- Dry housing for a pool robot's drive motor, pump motor and circuit board; 0.5 bar outside.
- Datum: floor under front axle; x rearward, y right, z up, mm.
- Flat lid at z = 134 on a 3 mm-high gasket.
- Pump: hangs from the lid at (91, 0), 62 diameter, down to z = 29; its flange, 80 across, lies above z = 123.
- Drive shaft: along y at x = 29.1, z = 93.7. Bearings 12 x 21 x 5 from y = 126 and 15 x 24 x 5 from y = 143, carrying 273 and 425 N; two seals 12 x 25 x 5 from y = 149.
- Drive motor: 42 diameter on that axis, y = -27 to 90; bracket underside z = 76, screws (55, 80), (73, 80), (66, 58).
- Board underside z = 82; screws (24, -88.5), (77, -88.5), (51, -41.5), (77, -41.5).
- Chassis posts, z = 129: (-17, 0), (112, 92), (108, -96).
- Room: basket x = 146; floor z = 20.5; brush arch, radius 44.5 about x = -21.5, z = 38.
- 60,000 a year.

PP-GF30 takes up no water and is stiff enough for 3 mm walls. The long front wall spans about 68 mm; 0.05 MPa x 68² / (2 x 3²) is 13 MPa. Ribs under the floor stiffen it.

The box is shallow, with its floor at z = 66, and only the pump gets a deep round sump, down to z = 23. The lower front edge is cut off by 16 mm, which clears the brush's arch by about 3 mm.

A 30.5 mm neck carries the shaft. Bearings and seals all enter from outside, the bearings against shoulders. Moulding can't hold a bearing fit, so both bearing seats are moulded with stock and then bored.

The flange is 5 mm thick. Its groove, 4.2 x 2.4 mm, squeezes the gasket by a fifth. Eleven screw ears spread that force, and three larger ones rest on the chassis posts. Posts inside carry board and bracket, and a saddle steadies the motor's tail.

The part in CadQuery (millimetres):

```python
"""Motor box."""

import math
import cadquery as cq

UP, DOWN = (0, 0, 1), (0, 0, -1)
FAR = 420  # beyond every piece
DRAFT = 1
FINE = 0.6  # draft of bosses, posts, saddle, neck and screw pilots
COVE, ROOT = 1.2, 0.6  # radii of inside corners: between walls, and at the roots of ribs
CLEAR = 4.6
SMALL_BOSS = 7.4
SMALL_PILOT = 2.8
PITCH = 9.5  # of the robot's track; it sets the front wheel's radius, and so the drive shaft's height
FRONT_TEETH = 43
BELT = 3.4
LUG = 2.6
FRONT_R = FRONT_TEETH * PITCH / math.tau - BELT / 2
FRONT_Z = FRONT_R + BELT + LUG
MODULE = 2
RING_TEETH = 52
PINION_TEETH = 14
CENTRES = MODULE * (RING_TEETH - PINION_TEETH) / 2
PINION_ANGLE = 40
PINION_X = CENTRES * math.cos(math.radians(PINION_ANGLE))
PINION_Z = FRONT_Z + CENTRES * math.sin(math.radians(PINION_ANGLE))
BOX = [(2, -100), (88, -100), (135, -38), (135, 38), (62, 126), (2, 126)]
BOX_R, BOX_WALL, BOX_Z, BOX_TOP, BOX_FLANGE, BOX_RIM = 12, 3, 66, 134, 5, 6
BOX_CHAMFER, EAR_W = 16, 10.4
BOX_EARS = [(-8.5, y) for y in (-75, -25, 25, 75)] + [(7.5, 135), (54, 136), (86, 113.5), (139, 50), (139, -50.5), (72, -110.5), (20, -110.5)]
BOX_FEET = [(-17, 0), (112, 92), (108, -96)]
GASKET_IN = -1.6
GASKET_GROOVE = (4.2, 2.4)
NECK_D, NECK_Y, BEARING_Y, PINION_BEARING_Y, DRIVE_SEAL_Y = 30.5, 160, 126, 143, 149
BEARING, PINION_BEARING = (12, 21, 5), (15, 24, 5)  # 6801 and 6802
BEARING_SEAT, PINION_SEAT = BEARING[1] - 0.02, PINION_BEARING[1] - 0.02  # bored N7
DRIVE_SEAL = (12, 25, 5)
MOTOR_Y, MOTOR_D, GEARBOX_LONG, CAN_LONG = 90, 42, 50, 67
BRACKET_Z = 76
BRACKET_POSTS = [(55, 80), (73, 80), (66, 58)]  # the first two take the torque, the third the motor's weight
PUMP_X = 91
SUMP_D, SUMP_Z = 74, 23
BOARD_AT = (10, -93, 82)
BOARD_SCREWS = [(14, 4.5), (67, 4.5), (41, 51.5), (67, 51.5)]


def slope(angle):
    return math.tan(math.radians(angle))


def polar(r, angle, centre=(0, 0)):
    return centre[0] + r * math.cos(math.radians(angle)), centre[1] + r * math.sin(math.radians(angle))


def rect(x0, x1, y0, y1):
    return [(x0, y0), (x1, y0), (x1, y1), (x0, y1)]


def centred(w, h, x=0, y=0):
    return rect(x - w / 2, x + w / 2, y - h / 2, y + h / 2)


def above(line):
    return [*line, (line[-1][0], FAR, 0), (line[0][0], FAR, 0)]


def outline(points, r=0, inset=0):
    """A closed outline, moved in by inset. Its corners are rounded to r, or to a point's third number."""
    ring = list(zip(points[-1:] + points[:-1], points, points[1:] + points[:1]))
    hand = math.copysign(1, sum(b[0] * c[1] - c[0] * b[1] for _, b, c in ring))
    bends = []
    for a, b, c in ring:
        come = cq.Vector(b[0] - a[0], b[1] - a[1], 0).normalized()
        go = cq.Vector(c[0] - b[0], c[1] - b[1], 0).normalized()
        turn = math.atan2(come.cross(go).z, come.dot(go))
        inward = cq.Vector(0, 0, hand).cross(come + go).normalized()
        tip = cq.Vector(b[0], b[1], 0) + inward * (inset / math.cos(turn / 2))
        radius = b[2] if len(b) > 2 else r
        if radius:
            radius = max(radius - inset * math.copysign(1, hand * turn), 0.3)
            reach, sag = radius * math.tan(abs(turn) / 2), radius / math.cos(turn / 2) - radius
            bends.append((tip - come * reach, tip + (go - come).normalized() * sag, tip + go * reach))
        else:
            bends.append((tip,))
    edges = []
    for here, following in zip(bends, bends[1:] + bends[:1]):
        if len(here) == 3:
            edges.append(cq.Edge.makeThreePointArc(*here))
        edges.append(cq.Edge.makeLine(here[-1], following[0]))
    return cq.Wire.assembleEdges(edges)


def block(points, z0, z1, draft=DRAFT, r=0, inset=0):
    """An outline drawn from z0 to z1, narrowing by the draft."""
    foot = outline(points, r, inset).moved(cq.Location(cq.Vector(0, 0, z0)))
    if not draft:
        return cq.Solid.extrudeLinear(foot, [], cq.Vector(0, 0, z1 - z0))
    end = outline(points, r, inset + abs(z1 - z0) * slope(draft)).moved(cq.Location(cq.Vector(0, 0, z1)))
    return cq.Solid.makeLoft([foot, end], True)


def sideways(points, y0=-FAR, y1=FAR, r=0, inset=0):
    """An outline in x and z, drawn from y0 to y1."""
    foot = outline(points, r, inset).moved(cq.Location(cq.Plane.named("XZ", (0, y0, 0))))
    return cq.Solid.extrudeLinear(foot, [], cq.Vector(0, y1 - y0, 0))


def peg(at, d, length, draft=FINE, along=UP):
    """A round boss or core pin of diameter d at its foot."""
    foot, way = cq.Vector(at), cq.Vector(along) * math.copysign(1, length)
    if not draft:
        return cq.Solid.makeCylinder(d / 2, abs(length), foot, way)
    return cq.Solid.makeCone(d / 2, d / 2 - abs(length) * slope(draft), abs(length), foot, way)


def turned(points, at=(0, 0, 0), along=UP):
    """A half section (radius, height) turned about an axis."""
    body = cq.Workplane("XZ").polyline(points).close().revolve(360, (0, 0, 0), (0, 1, 0))
    return body.val().moved(cq.Location(cq.Plane(origin=at, normal=along)))


def pilot(at, d, depth, along=UP):
    """A cored hole for a thread-forming screw, with its lead-in."""
    return turned([(0, -0.1), (d / 2 + 0.5, -0.1), (d / 2, 0.6), (d / 2 - taper(depth), depth), (0, depth)], at, along)


def taper(length, draft=FINE):
    return length * slope(draft)


def together(solids):
    return cq.Workplane("XY").newObject(solids)


def corners(part, inside=True):
    """The sharp inside corners of a solid, or its sharp outside edges."""
    solids = part.solids().vals()
    found = {}
    for face in part.faces().vals():
        for edge in face.Edges():
            found.setdefault(edge.hashCode(), (edge, []))[1].append(face.normalAt(edge.positionAt(0.5)))
    sharp = []
    for edge, (a, *b) in found.values():
        if b and math.degrees(a.getAngle(b[0])) > 30:
            # just off the edge, out from one face and in behind the other: only an inside corner has material there
            probe = edge.positionAt(0.5) + (a - b[0]) * 0.01
            if any(solid.isInside(probe) for solid in solids) == inside:
                sharp.append(edge)
    return sharp


BOX_END = BOX[-1][1]
BOARD_POSTS = [(BOARD_AT[0] + x, BOARD_AT[1] + y) for x, y in BOARD_SCREWS]


def box_form(under):
    """The box as a solid. Its bottom edges are rounded by half the wall inside, and by one wall more outside."""
    front = BOX[0][0]
    side = above([(front - 10, BOX_Z + BOX_CHAMFER + 10, 0), (front + BOX_CHAMFER, BOX_Z, 8), (FAR, BOX_Z, 0)])
    form = (
        cq.Workplane(obj=block(BOX, BOX_TOP + 1, BOX_Z + under, DRAFT, BOX_R, under))
        .intersect(cq.Workplane(obj=sideways(side, inset=under)))
        .union(cq.Workplane(obj=peg((PUMP_X, 0, BOX_Z + 5), SUMP_D - 2 * under, SUMP_Z + under - BOX_Z - 5, DRAFT)))
    )
    outside = [edge for edge in corners(form, inside=False) if edge.positionAt(0.5).z < BOX_TOP]
    form = form.newObject(outside).fillet(BOX_WALL * 1.5 - under)
    return form.newObject(corners(form)).fillet(COVE)


def box_rim(z, feet=()):
    """The flange of box and lid, with an ear for each screw."""
    rim = cq.Workplane(obj=block(BOX, z, z + BOX_FLANGE, 0, BOX_R, -BOX_RIM))
    for (x, y), wide in [(ear, EAR_W) for ear in BOX_EARS] + [(foot, 13) for foot in feet]:
        inward = math.degrees(math.atan2(-y / 2, PUMP_X / 2 - x))
        plane = cq.Plane(origin=(*polar(6, inward, (x, y)), z), xDir=(*polar(1, inward), 0), normal=UP)
        rim = rim.union(cq.Workplane(plane).slot2D(12 + wide, wide).extrude(BOX_FLANGE))
    return rim


def gasket_band(width, z0, z1):
    outer = cq.Workplane(obj=block(BOX, z0, z1, 0, BOX_R, GASKET_IN - width / 2))
    return outer.cut(cq.Workplane(obj=block(BOX, z0, z1, 0, BOX_R, GASKET_IN + width / 2)))


def neck_bore():
    """The way of the drive shaft. Its bearings and seals all go in from outside: each bearing and the inner seal against a shoulder, the outer seal against the inner."""
    inner, outer, seal = BEARING_SEAT / 2, PINION_SEAT / 2, DRIVE_SEAL[1] / 2 - 0.02
    mouth = BEARING_Y + BEARING[2] + 0.5
    steps = [(9.3, BOX_END - 5), (9.35, BEARING_Y), (inner, BEARING_Y), (inner, mouth), (inner + 0.25, mouth + 0.5), (inner + 0.4, PINION_BEARING_Y), (outer, PINION_BEARING_Y), (outer, DRIVE_SEAL_Y - 0.5)]
    return turned([(0, BOX_END - 5), *steps, (outer + 0.2, DRIVE_SEAL_Y), (seal, DRIVE_SEAL_Y), (seal, NECK_Y - 0.8), (seal + 0.4, NECK_Y), (0, NECK_Y)], (PINION_X, 0, PINION_Z), (0, 1, 0))


def make_motor_box():
    under = BOX_TOP - BOX_FLANGE

    posts = [peg((x, y, BOARD_AT[2]), 6.4, BOX_Z - BOARD_AT[2], -FINE) for x, y in BOARD_POSTS]
    posts += [peg((x, y, BRACKET_Z), SMALL_BOSS, BOX_Z - BRACKET_Z, -FINE) for x, y in BRACKET_POSTS]
    saddle = block(centred(30, 2.2, PINION_X, MOTOR_Y - GEARBOX_LONG - CAN_LONG + 32), BOX_Z, PINION_Z - 14, FINE)
    saddle = saddle.cut(peg((PINION_X, -FAR / 2, PINION_Z), MOTOR_D + 0.8, FAR, 0, (0, 1, 0)))
    inside = cq.Workplane(obj=cq.Compound.makeCompound(posts + saddle.Solids())).intersect(box_form(BOX_WALL / 2))

    bosses = [peg((x, y, under), SMALL_BOSS, -9) for x, y in BOX_EARS] + [peg((x, y, BOX_Z), SMALL_BOSS, -7) for x, y in BRACKET_POSTS]
    ribs = [block(rect(BOX[0][0] + BOX_CHAMFER + 5, x, y - 1, y + 1), BOX_Z + 0.5, BOX_Z - 7) for x, y in ((96, -72), (112, -46), (112, 46), (70, 100))]
    box = (
        box_form(0)
        .cut(cq.Workplane("XY", origin=(0, 0, under)).rect(FAR, FAR).extrude(BOX_FLANGE + 2))
        .union(box_rim(under, BOX_FEET))
        .union(together(bosses))
        .union(together(ribs))
        .union(together([peg((PINION_X, NECK_Y, PINION_Z), NECK_D, BOX_END - 2 - NECK_Y, -FINE, (0, 1, 0))]))
        .cut(box_form(BOX_WALL))
        .union(inside)
        .cut(gasket_band(GASKET_GROOVE[0], BOX_TOP - GASKET_GROOVE[1], BOX_TOP))
    )
    box = box.newObject(corners(box)).fillet(ROOT)

    holes = [neck_bore()] + [pilot((x, y, BOX_TOP), SMALL_PILOT, 12, DOWN) for x, y in BOX_EARS] + [peg((x, y, under), CLEAR, BOX_FLANGE, 0) for x, y in BOX_FEET]
    holes += [pilot((x, y, BOARD_AT[2]), 2.3, 11, DOWN) for x, y in BOARD_POSTS] + [pilot((x, y, BRACKET_Z), SMALL_PILOT, 13, DOWN) for x, y in BRACKET_POSTS]
    return box.cut(together(holes))


result = make_motor_box()
```
